Ballast is wanted on both sides of a forklift's drive wheel, as heavy as the space allows, standing on the deck and carrying about 660 kg of further weights and equipment across the pair; 400 are needed a year. From the steering axis, with x to the rear and y outward, each side is bounded by the bulkhead at x = −241 mm, the side plate at y = 396, and a skirt at x = 260 whose corner has a 220 mm inner radius about (40, 199), with 102 mm of height; the drive unit needs y up to 180 as far as x = 157, a service opening behind it must stay 250 mm wide between the pair, and a scanner cable rises at (178, 345). M20 tie rods pass at (−170, 290) and (130, 250), and each weight is set down from above by crane.

Weight per euro matters here, not strength, so this is one thick slab of S235, flame cut. At 101.6 mm it fills the height, and it weighs about 73 kg.

The outline follows its neighbours: 11 mm from the bulkhead, 6 mm from the side plate and 4 mm from the drive unit. Behind the drive unit it steps inward to y = 130, which adds steel and leaves 260 mm for the service opening. The rear outer corner has a 220 mm radius. That keeps it inside the skirt and lets the scanner cable pass with a few millimetres to spare.

Left and right are the same piece turned over. For that reason an M20 lifting thread, 35 mm deep, is tapped into both faces at (0, 275), and whichever face is up takes the eye. The tie-rod holes are 24 mm, which allows for slabs that do not line up exactly.

CAD program (CadQuery, mm):

```python
"""Lower counterweight. One of a pair; the hatch opens between them onto the drive wheel."""

import math
import cadquery as cq

T102 = 101.6
PITCH = {3: 0.5, 4: 0.7, 5: 0.8, 6: 1, 8: 1.25, 10: 1.5, 12: 1.75, 16: 2, 20: 2.5}
WELL_HALF = 184
WELL_REAR = 1040
WEIGHT_FRONT = 630
WEIGHT_HALF = 390
TIE_RODS = [(690, 290), (690, -290), (990, 250), (990, -250)]
CASTER_Y = 275
STEER_X = 860


def blind_thread(origin, d, deep):
    """A tapped hole going up from origin, drilled three pitches deeper than its thread."""
    core, floor = round(d - PITCH[d] + 0.01, 1) / 2, deep + 3 * PITCH[d]
    tip = floor + core / math.tan(math.radians(59))
    return (
        cq.Workplane("XZ", origin=origin)
        .polyline([(0, 0), (d / 2, 0), (d / 2, deep), (core, deep), (core, floor), (0, tip)])
        .close()
        .revolve(360, (0, 0), (0, 1))
    )


ROD_HOLE, LIFTING_DEPTH = 24, 35  # for M20 tie rods and lifting eyes

# corners (x, y, radius)
corners = [
    (WEIGHT_FRONT, WELL_HALF, 15),
    (WELL_REAR, WELL_HALF, 25),
    (WELL_REAR, 130, 10),
    (1114, 130, 10),
    (1114, WEIGHT_HALF, 220),
    (WEIGHT_FRONT, WEIGHT_HALF, 15),
]
face = cq.Workplane("XY", origin=(-STEER_X, 0, 0))
part = face.polyline([c[:2] for c in corners]).close().extrude(T102)
for x, y, radius in corners:
    corner = cq.selectors.NearestToPointSelector((x - STEER_X, y, T102 / 2))
    part = part.edges("|Z").edges(corner).fillet(radius)

rod_holes = face.pushPoints([p for p in TIE_RODS if p[1] > 0]).circle(ROD_HOLE / 2).extrude(T102)
lifting = blind_thread((0, CASTER_Y, 0), 20, LIFTING_DEPTH)

result = part.cut(rod_holes).cut(lifting).cut(lifting.mirror("XY", (0, 0, T102 / 2)))
```
